- Edge beam of a shelf inside a chiller's steel frame, on the side where the compressors are slid in.
- Its ends are welded to two crosswise tubes of 25.4 mm square section, whose facing sides are 426.7 mm apart and whose tops are level with the shelf.
- A 3 mm shelf plate meets its inner face, flush on top. Two 19 mm square ribs under the plate end on the same face, 48 and 238 mm from the rear end.
- The shelf carries a compressor and two vessels, about 35 kg in all. Take all of it on this beam, at mid-span.
- The upper compressor slides in over the beam, lifted only 2 mm, so nothing may stand above the plate. The lower one passes beneath, its top 57 mm below the shelf's top.
- Warm indoor air; steady vibration.
- One per machine, 150 machines a year.

The beam has to be level with the shelf on top and shallow underneath, because a compressor passes on either side of it. A 25.4 mm square tube with a 3 mm wall does this: it leaves about 31 mm above the lower compressor. Its side is also deep enough for the ribs' whole ends, which reach 22 mm below the shelf's top.

With all 35 kg at mid-span, the bending moment is 343 x 427 / 4 = 37 N m. About 1,330 mm³ of section modulus remains at the one hole, which gives 28 MPa, far below S235's 235 MPa. The sag is 343 x 427³ / (48 x 210,000 x 21,000) = 0.13 mm.

The tube is sawn square to 426.7 mm, to butt against both crosswise tubes, and is powder coated with the welded frame. A 7 mm hole is drilled in the top wall, 124 mm from the rear end.

The part in FreeCAD (millimetres):

```python
"""Shelf rail, along X with Z up; its rear end lies at X = -122."""

import FreeCAD as App
import Part
from FreeCAD import Vector

DOWN = Vector(0, 0, -1)
TUBE, TUBE_WALL, TUBE_R = 25.4, 3, 4
FRAME_L = 711
END_X = FRAME_L / 2
IN_X = END_X - TUBE
CROSS_X = IN_X - TUBE / 2
SHELF_X = (-122, CROSS_X - TUBE / 2)
SHELF_HOLE_X = 2


def square_bar(start, end, size, r):
    """A square bar along X, with its long edges rounded."""
    box = Part.makeBox(end - start, size, size, Vector(start, -size / 2, -size / 2))
    return box.makeFillet(r, [e for e in box.Edges if e.BoundBox.XLength > 1])


def square_tube(start, end, size=TUBE, wall=TUBE_WALL, r=TUBE_R):
    outer = square_bar(start, end, size, r)
    inner = square_bar(start, end, size - 2 * wall, r - wall)
    return outer.cut(inner)


rail = square_tube(*SHELF_X)
rail = rail.cut(Part.makeCylinder(7 / 2, TUBE_WALL, Vector(SHELF_HOLE_X, 0, TUBE / 2), DOWN))

result = rail
Part.show(result)
```
